- The seat for the removable lid of a buoy's battery well, which must stay dry under 1 m of water.
- Datum: the upper face of a 5 mm stainless deck plate, on the well's axis. The flange becomes one with this plate, whose opening is 262 mm.
- Battery cradles of 260 mm pass through.
- The lid is 350 mm across and sits 10 mm above the datum. Eight M8 bolts hold it on a 320 mm circle, the first at bearing 150°.
- Seal: an O-ring of 275 mm inside diameter and 4 mm cord.
- The deck plate has three 9 mm holes at radius 188, bearings 96, 216 and 336°, free for holding the work.
- Flat-sided tower feet begin 210 mm from the axis.
- Water presses on the lid with about 640 N.
- 120 a year, in fresh water.

To join the deck plate the ring is of the same metal, stainless 316, and is welded on. Welding pulls a flat ring out of true, and an O-ring needs a true seat. So the blank is laser-cut 12 mm thick, and only after welding is it faced to 10 mm and grooved.

Three lugs reach out to the deck plate's holes. Screws through them hold the work at 188 mm radius, outside the 353 mm facing cut, so face and groove can be cut in full circles in one clamping.

The groove is 280 mm inside, 5.4 mm wide and 3.1 mm deep. It stretches the ring by 1.8% and squeezes its cord by 22%. It opens upward, which keeps the ring in view while the lid goes on. The M8 threads lie outside the groove, but their holes go right through the ring, so water that leaks along a bolt can creep between ring and deck plate. The ring is therefore welded all round on the inside as well as the outside: the inner seam shuts that way into the well.

The part in OpenSCAD (millimetres):

```openscad
/* Well flange. Faced and grooved once it is welded in: screws through its lugs and the deck plate hold the well on the mill, clear of the cutter.
   The groove opens upward, so the O-ring stays in view while the lid goes on. */

$fn = 360;

LOBES = [90, 210, 330];  // bearings from which the lugs are turned
PORTS = [30, 150, 270];  // the first lid bolt lies on the second of these bearings
SPARE_PORT = PORTS[1];
CLEAR_6 = 6.6;
WELL_ID = 262;
FLANGE_D = 344;
FLANGE_T = 10;
// three lugs lie over the deck plate's 9 mm holes
FLANGE_STOCK = 12;
FACED_D = 353;
LUG_R = 188;
LUG_W = 20;
LUG_TURN = 6;
LID_BOLT_R = 160;
LID_BOLTS = 8;
GROOVE_ID = 280;
GROOVE_W = 5.4;
GROOVE_H = 3.1;
eps = 0.01;

// A place at radius r on that bearing, with x pointing outward.
module polar(bearing, r) {
    rotate(bearing) translate([r, 0]) children();
}

module lug() {
    hull()
        for (x = [-2 * LUG_W, 0])
            translate([x, 0]) circle(d = LUG_W);
}

module outline() {
    difference() {
        // fillets where the lugs meet the rim
        offset(r = -FLANGE_STOCK / 2) offset(delta = FLANGE_STOCK / 2)
            union() {
                circle(d = FLANGE_D);
                for (a = LOBES) polar(a + LUG_TURN, LUG_R) lug();
            }
        circle(d = WELL_ID);
    }
}

module through_hole(d) {
    translate([0, 0, -eps]) cylinder(d = d, h = FLANGE_STOCK + 2 * eps);
}

difference() {
    linear_extrude(FLANGE_STOCK) outline();

    // the lid's seat
    translate([0, 0, FLANGE_T]) cylinder(d = FACED_D, h = FLANGE_STOCK);

    // O-ring groove
    translate([0, 0, FLANGE_T - GROOVE_H])
        linear_extrude(GROOVE_H + eps)
            difference() {
                circle(d = GROOVE_ID + 2 * GROOVE_W);
                circle(d = GROOVE_ID);
            }

    for (k = [0 : LID_BOLTS - 1])
        polar(SPARE_PORT + k * 360 / LID_BOLTS, LID_BOLT_R) through_hole(8);  // M8

    for (a = LOBES)
        polar(a + LUG_TURN, LUG_R) through_hole(CLEAR_6);
}
```
